- Carries a robot's wrist and the two motors that drive it, and rolls on a reducer.
- Datum: the reducer's output face, 100 mm across, with eight M6 on a 54 mm circle and a 6 mm dowel at radius 42 mm. The elbow's nose, 160 mm across, ends 6 mm behind it.
- A cable tube with a 41.8 mm collar passes through the centre.
- Wrist axis: crosswise, 416 mm ahead. The wrist is 78 mm wide and bends ±120°; its 58 mm tool flange ends 115 mm from that axis.
- Wrist reducer and opposite bearing cap: 70 mm pilots and twelve M4 on a 78 mm circle each, on outward seats 96 mm apart.
- Motors: 60 mm square, 98 mm long, lying crosswise, 140 and 215 mm behind the wrist axis, one driving on each side. Each plate has four M4 on 74 × 40 mm.
- Belt covers: one on each side, on faces 108 mm apart, with six M4 each. Two lie on the centre line, 47.5 mm ahead of the wrist axis and 299.5 mm behind it; four lie 95 mm apart, 35 and 217 mm behind it.
- Holder for the leads' clip: two M4, 12 mm apart, 269 mm behind the wrist axis, level with the wrist reducer's seat. One lies 7 mm off the centre line on the dowel's side, the other 5 mm off it on the other side.
- Payload: 10 kg, 265 mm beyond the wrist axis.
- 400 a year, in coolant mist.

Weight out here loads every joint behind it, so the forearm is A356. It holds motors, leads and a fork, and sand casting round a core forms all these rooms in one piece.

A round neck tapers from 162 to 100 mm and runs into a flat body, 104 mm high and 108 mm across. The fork's gap is 81 mm, which leaves 1.5 mm on each side of the wrist. Its root lies 94 mm from the wrist axis. At 120° the tool flange's edge comes back at most 115 × cos 60° + 29 × sin 60° = 83 mm, so it clears.

The eight M6 go in through a 70 mm hole in the fork's root, which keeps the neck smooth and closed. A ribbed rubber plug then seals the hole against the mist. A 5 mm deep spigot bore centres the part. The dowel's slot is 1 mm longer radially, so the dowel only clocks it. Both 70 mm bores are machined in one pass, for a true wrist axis.

The part in build123d (millimetres):

```python
"""Forearm. z runs along axis 4, the reducer's, toward the wrist; the reducer's output face, the datum, is at z = 234.
Axis 5, the wrist's, runs along y at z = 650."""

import math
from functools import cache
from typing import NamedTuple
from build123d import *

FOREARM = 650
DRAFT = 1.2
STOCK = 2.5  # on the machined faces of castings
DOWEL_SLOT = 1
LEAD_IN = 0.5
NOTCH, NOTCH_DEEP, NOTCH_LONG = 3, 2, 8  # zero marks: at zero, a 3 mm gauge lies in a notch on each side of the joint
PITCH = {3: 0.5, 4: 0.7, 5: 0.8, 6: 1, 8: 1.25, 10: 1.5, 12: 1.75, 16: 2, 20: 1.5, 32: 1.5}
CORE = {3: 2.5, 4: 3.3, 5: 4.2, 6: 5, 8: 6.8, 10: 8.5, 12: 10.2, 20: 18.5, 32: 30.5}
CLEAR = {3: 3.4, 4: 4.5, 5: 5.5, 6: 6.6, 8: 9, 10: 11, 12: 13.5, 16: 18}
DRILL_POINT = 140
DOWN = (0, 0, -1)
FAR = (0, 1, 0)
NEAR = (0, -1, 0)
BACK = (1, 0, 0)


class Wave(NamedTuple):
    """A strain-wave unit with its crossed roller bearing. z = 0 is its seat, the output looks to +z."""
    flange: float
    flange_z: tuple
    pilot: float
    body: float
    back: float
    front: float
    output: float
    face: float
    cup: float
    cup_z: tuple
    pcd: float
    screw: int
    screws: int
    output_pcd: float
    output_screw: int
    output_screws: int
    dowel: int
    dowel_r: float
    dowel_depth: float


WAVE_32 = Wave(142, (0, 14), 120, 120, -22, 33, 100, 40, 82, (-14, 22), 132, 5, 12, 54, 6, 8, 6, 42, 6)
WAVE_20 = Wave(86, (-5, 0), 70, 70, -5, 19, 56, 22, 51, (2, 14), 78, 4, 12, 32, 6, 8, 4, 19.5, 5)
NOSE_END = 228
SEAT_4 = 194
NECK_GAP, NECK_WALL, NECK_FLOOR, NECK_HOLE, NECK_SPOT = 1, 6, 12, 42, 70
NECK = ((81, 229), (81, 238, 12), (62, 282, 150), (53.4, 343, 200), (50, 385), (50, 400))
NECK_BLEND = 8
SIDE_R, SIDE_REAR, SIDE_FACE = 52, 398, 54
FORK_HALF, CROTCH, CROTCH_EDGE, CROTCH_HOLE = 40.5, 556, 10, 70
POCKET_R, POCKET_FLOOR, OPENING_HALF, OPENING_Z = 43.5, 48, 32, (390, 544)
SIDE_SCREW_R, SIDE_SCREW_IN = 47.5, 35
MOTOR_PLATE_HOLES = (74, 40)
HOLDER_SCREWS = ((-7, 381), (5, 381))
BELT_PITCH = 5
PULLEY_TEETH = 24
BELT_5 = 400
BELT_6 = 550


def polygon(*corners):
    """A face through (x, y) corners; (x, y, r) is rounded."""
    spots, bends = [Vector(*c[:2]) for c in corners], []
    for k, (corner, here) in enumerate(zip(corners, spots)):
        if len(corner) == 2:
            bends.append((here,))
            continue
        back, on = (spots[k - 1] - here).normalized(), (spots[(k + 1) % len(spots)] - here).normalized()
        half, r = math.acos(back.dot(on)) / 2, corner[2]
        leg = r / math.tan(half)
        bends.append((here + back * leg, here + (back + on).normalized() * (r / math.sin(half) - r), here + on * leg))
    return joined(bends)


def tangents(circles):
    """Where a band that is laid anticlockwise round (x, y, r) circles meets and leaves each; a negative r presses from outside."""
    normals = []
    for (x0, y0, r0), (x1, y1, r1) in zip(circles, [*circles[1:], circles[0]]):
        normals.append(math.atan2(y1 - y0, x1 - x0) - math.acos((r0 - r1) / math.hypot(x1 - x0, y1 - y0)))
    bends = []
    for k, (x, y, r) in enumerate(circles):
        first = normals[k - 1]
        sweep = (normals[k] - first) % math.tau - (math.tau if r < 0 else 0)
        bends.append(tuple(Vector(x + r * math.cos(first + sweep * t), y + r * math.sin(first + sweep * t)) for t in (0, 0.5, 1)))
    return bends


def wrap(circles, grow=0.0):
    """The face inside that band, grown all round."""
    return joined(tangents([(x, y, r + grow) for x, y, r in circles]))


def joined(bends):
    edges = []
    for bend, following in zip(bends, [*bends[1:], bends[0]]):
        if len(bend) == 3:
            edges.append(Edge.make_three_point_arc(*bend))
        if (following[0] - bend[-1]).length > 1e-6:
            edges.append(Edge.make_line(bend[-1], following[0]))
    face = Face(Wire(edges))
    return face if face.normal_at().Z > 0 else -face


def disc(d, x=0.0, y=0.0):
    return Face(Wire.make_circle(d / 2, Plane((x, y, 0))))


def oblong(x0, y0, x1, y1, r=None):
    return polygon(*[(x, y, r) if r else (x, y) for x, y in ((x0, y0), (x1, y0), (x1, y1), (x0, y1))])


def level(z):
    return Plane.XY.offset(z)


def side(y):
    """The x-z sketch plane at y; it looks toward -y."""
    return Plane.XZ.offset(-y)


def facing(origin, way):
    """The plane of a face that looks along way."""
    return Plane(origin, x_dir=(0, 1, 0) if abs(way[0]) > 0.9 else (1, 0, 0), z_dir=way)


def ridged(face, pull):
    """Drafts the stock on a face that the mould's parting crosses."""
    for half in (-1, 1):
        split(bisect_by=Plane(face.origin, z_dir=face.z_dir + Vector(pull) * half * math.tan(math.radians(DRAFT))), keep=Keep.BOTTOM)


def turn(profile, at=Plane.XY, mode=Mode.ADD):
    """Revolves (radius, height) corners about the normal of a plane."""
    revolve(at.location * (Plane.XZ * polygon(*profile)), Axis(at.origin, at.z_dir), mode=mode)


def bore(at, d, depth, mouth=LEAD_IN, angle=45, above=0.0):
    """A machined bore down from a face, with its lead-in; above clears what stands over the face."""
    lip = [(d / 2 + mouth, 0), (d / 2, -mouth / math.tan(math.radians(angle)))] if mouth else [(d / 2, 0)]
    turn([(0, above), *([(d / 2 + mouth, above)] if above else []), *lip, (d / 2, -depth), (0, -depth)], at, Mode.SUBTRACT)


def xyz(vector):
    return [round(v, 4) + 0 for v in vector]


def polar(r, angle):
    return r * math.cos(math.radians(angle)), r * math.sin(math.radians(angle))


def rim(face, r, angle):
    """A place on the edge of a joint's face, with x pointing outward."""
    return Plane(face.location * Rot(0, 0, angle) * Pos(r, 0))


def notch(at, length=NOTCH_LONG, deep=NOTCH_DEEP):
    """A zero mark, down from a rim."""
    extrude(at * wrap([(NOTCH / 2 - deep, 0, NOTCH / 2), (NOTCH, 0, NOTCH / 2)]), -length, mode=Mode.SUBTRACT)


def circle_of(at, pcd, count, start=0.0):
    return [at.location * Pos(*polar(pcd / 2, start + 360 * k / count)) for k in range(count)]


def lifted(spots, height):
    return [s * Pos(0, 0, height) for s in spots]


class Holes(NamedTuple):
    """Like holes, each going down from its place. Threads are drawn at their major diameter."""
    at: list
    d: float
    depth: float
    kind: str = "clear"  # clear or "tapped through" pass the wall; "tapped", "drilled" and "reamed" are blind
    sink: tuple = ()  # counterbore: diameter, depth
    cone: float = 0  # countersink: diameter

    @property
    def drill(self):
        return CORE[self.d] if "tapped" in self.kind else round(self.d - 0.2, 1) if self.kind == "reamed" else self.d

    @property
    def drilled(self):
        """The depth of the drill's full diameter."""
        return self.depth + (2 * PITCH[self.d] if self.kind == "tapped" else 1 if self.kind == "reamed" else 0)

    @property
    def point(self):
        return self.drill / 2 / math.tan(math.radians(DRILL_POINT / 2))

    @property
    def threads(self):
        return [{"male": False, "d": self.d, "pitch": PITCH[self.d], "from": xyz(s.position), "to": xyz((s * Pos(0, 0, -self.depth)).position)} for s in self.at]


def drill(*sets):
    tools = []
    for holes in sets:
        r, depth = holes.d / 2, holes.depth
        mouth = [(holes.sink[0] / 2, 0), (holes.sink[0] / 2, -holes.sink[1]), (r, -holes.sink[1])] if holes.sink else [(r, 0)]
        mouth = [(holes.cone / 2, 0), (r, r - holes.cone / 2)] if holes.cone else mouth
        step = [(holes.drill / 2, -depth), (holes.drill / 2, -holes.drilled)] if holes.kind in ("tapped", "reamed") else []
        tip = -depth if holes.kind in ("clear", "tapped through") else -holes.drilled - holes.point
        tool = Solid.revolve(Plane.XZ * polygon((0, 0), *mouth, (r, -depth), *step, (0, tip)), 360, Axis.Z)
        tools += [tool.moved(s) for s in holes.at]
    add(tools, mode=Mode.SUBTRACT)


def pitch_r(teeth):
    return teeth * BELT_PITCH / math.tau


def centres(belt, small, large):
    run = belt - (small + large) * BELT_PITCH / 2
    return (run + math.sqrt(run**2 - 8 * (pitch_r(large) - pitch_r(small)) ** 2)) / 4


def wave_spots(seat, unit):
    return circle_of(seat, unit.pcd, unit.screws, 180 / unit.screws)


def output_spots(seat, unit):
    return circle_of(seat.offset(unit.face), unit.output_pcd, unit.output_screws, 180 / unit.output_screws)


def dowel_spots(seat, unit):
    return circle_of(seat.offset(unit.face), 2 * unit.dowel_r, 1, 180)


def corners_of(at, width, height):
    return [at.location * Pos(x * width / 2, y * height / 2) for x, y in ((1, 1), (-1, 1), (-1, -1), (1, -1))]


OUTPUT_4 = level(SEAT_4)
MOTOR_5_SEAT = facing((0, -POCKET_FLOOR, FOREARM - centres(BELT_5, PULLEY_TEETH, PULLEY_TEETH)), NEAR)
MOTOR_6_SEAT = facing((0, POCKET_FLOOR, FOREARM - centres(BELT_6, PULLEY_TEETH, PULLEY_TEETH)), FAR)
SIDE_HALF = (FOREARM - SIDE_REAR) / 2
SIDE_FACES = [facing((0, way[1] * SIDE_FACE, SIDE_REAR + SIDE_HALF), way) for way in (NEAR, FAR)]
SIDE_SPOTS = [(0, k * (SIDE_HALF + SIDE_SCREW_R)) for k in (-1, 1)] + [(j * SIDE_SCREW_R, k * (SIDE_HALF - SIDE_SCREW_IN)) for j in (-1, 1) for k in (-1, 1)]
CHEEKS = [facing((0, way[1] * POCKET_FLOOR, FOREARM), way) for way in (NEAR, FAR)]
NECK_END, NECK_SEAT = facing((0, 0, NOSE_END + NECK_GAP), DOWN), facing((0, 0, SEAT_4 + WAVE_32.face), DOWN)
NECK_INSIDE = level(NECK_SEAT.origin.Z + NECK_FLOOR)
NOTCH_4_FOREARM, NOTCH_5_FOREARM = rim(NECK_END, NECK[0][0], -90), rim(CHEEKS[1].offset(SIDE_FACE - POCKET_FLOOR), SIDE_R, 0)
NECK_DOWEL, NECK_DOWEL_DEPTH = facing(dowel_spots(OUTPUT_4, WAVE_32)[0].position, DOWN), WAVE_32.dowel_depth + 0.5
NECK_HOLES = Holes(lifted(output_spots(OUTPUT_4, WAVE_32), NECK_FLOOR), CLEAR[6], NECK_FLOOR)
SIDE_TAPS = [Holes([face.location * Pos(*s) for s in SIDE_SPOTS], 4, 8.5, "tapped") for face in SIDE_FACES]
CHEEK_TAPS = [Holes(wave_spots(cheek, WAVE_20), 4, POCKET_FLOOR - FORK_HALF, "tapped through") for cheek in CHEEKS]
MOTOR_PLATE_TAPS = [Holes(corners_of(seat, *MOTOR_PLATE_HOLES), 4, POCKET_FLOOR - FORK_HALF + 1, "tapped through") for seat in (MOTOR_5_SEAT, MOTOR_6_SEAT)]
HOLDER_SEAT = side(-POCKET_FLOOR)
HOLDER_TAPS = Holes([HOLDER_SEAT.location * Pos(*s) for s in HOLDER_SCREWS], 4, 12, "tapped through")


def side_plan(r):
    return wrap([(0, k * SIDE_HALF, r) for k in (-1, 1)])


def dowel_slot(inset=0):
    """It points to axis 4: the spigot alone centres the forearm, and the dowel only clocks it"""
    return wrap([(k * DOWEL_SLOT / 2, 0, WAVE_32.dowel / 2 - inset) for k in (-1, 1)])


@cache
def forearm_outside():
    """Neck and flat body as cast; the mould parts on the plane of axes 4 and 5."""
    start = NECK_END.origin.Z - 2 * STOCK
    with BuildPart() as forearm:
        extrude(SIDE_FACES[0].offset(-SIDE_FACE) * side_plan(SIDE_R), SIDE_FACE + STOCK + 1, both=True)
        for face in SIDE_FACES:
            ridged(face.offset(STOCK + 0.5), BACK)
        turn([(0, start), (NECK[0][0], start), *NECK[1:], (0, NECK[-1][1])])
        fillet(forearm.edges(Select.NEW), NECK_BLEND)
        ridged(NECK_END.offset(STOCK + 1), BACK)
    return forearm.part


@cache
def forearm_core():
    """The fork's gap, the motor room with its side openings, the belt pockets and the neck's bore."""
    floor, room = NECK_INSIDE.origin.Z + STOCK, SIDE_R - NECK_WALL
    with BuildPart() as core:
        extrude(level(SIDE_REAR - 12) * oblong(-room, -FORK_HALF, room, FORK_HALF, 4), CROTCH - NECK_WALL - SIDE_REAR + 12)
        turn([(0, NECK_END.origin.Z - 2 * STOCK), (NECK_HOLE / 2 - STOCK, NECK_END.origin.Z - 2 * STOCK), (NECK_HOLE / 2 - STOCK, floor), (NECK[1][0] - 2 * NECK_WALL, floor, 4),
              (NECK[2][0] - NECK_WALL - 1, NECK[2][1], 100), (FORK_HALF + 2, NECK[3][1], 100), (FORK_HALF - 1, SIDE_REAR), (CROTCH_HOLE / 2, SIDE_REAR), (CROTCH_HOLE / 2, CROTCH + 1), (0, CROTCH + 1)])
        extrude(side(0) * oblong(-OPENING_HALF, OPENING_Z[0], OPENING_HALF, OPENING_Z[1], 4), SIDE_FACE + 2 * STOCK + 1, both=True)
        for face in SIDE_FACES:
            extrude(face.offset(POCKET_FLOOR + STOCK - SIDE_FACE) * side_plan(POCKET_R - STOCK), SIDE_FACE - POCKET_FLOOR + STOCK + 1)
        gap, lip = (polygon((-FORK_HALF, CROTCH, 4), (FORK_HALF, CROTCH, 4), (FORK_HALF, top), (-FORK_HALF, top)) for top in (FOREARM + SIDE_R + 2, CROTCH + 5))
        extrude(Plane.YZ * gap, SIDE_R + 2, both=True)
        for way in (-1, 1):
            x = way * (SIDE_R + 0.5 - CROTCH_EDGE)
            revolve(Plane.YZ.offset(x) * lip, Axis((x, 0, CROTCH - CROTCH_EDGE), (0, way, 0)), 90)
    return core.part


@cache
def make_forearm():
    with BuildPart() as forearm:
        add(forearm_outside())
        add(forearm_core(), mode=Mode.SUBTRACT)
        split(bisect_by=NECK_END, keep=Keep.BOTTOM)
        bore(NECK_END, WAVE_32.output, NECK_SEAT.origin.Z - NECK_END.origin.Z)
        bore(NECK_SEAT, NECK_HOLE, NECK_FLOOR + 1, 0)
        extrude(NECK_INSIDE * disc(NECK_SPOT), STOCK + 1, mode=Mode.SUBTRACT)
        for face, cheek in zip(SIDE_FACES, CHEEKS):
            extrude(face * side_plan(SIDE_SCREW_R + 10), 10, mode=Mode.SUBTRACT)
            extrude(face * side_plan(POCKET_R), POCKET_FLOOR - SIDE_FACE, mode=Mode.SUBTRACT)
            bore(cheek, WAVE_20.pilot, POCKET_FLOOR - FORK_HALF + 1)
        notch(NOTCH_4_FOREARM)
        notch(NOTCH_5_FOREARM, SIDE_FACE - FORK_HALF + 0.5)
        extrude(NECK_DOWEL * dowel_slot(), -NECK_DOWEL_DEPTH, mode=Mode.SUBTRACT)
        drill(NECK_HOLES, *SIDE_TAPS, *CHEEK_TAPS, *MOTOR_PLATE_TAPS, HOLDER_TAPS)
    return forearm.part


result = make_forearm()
```
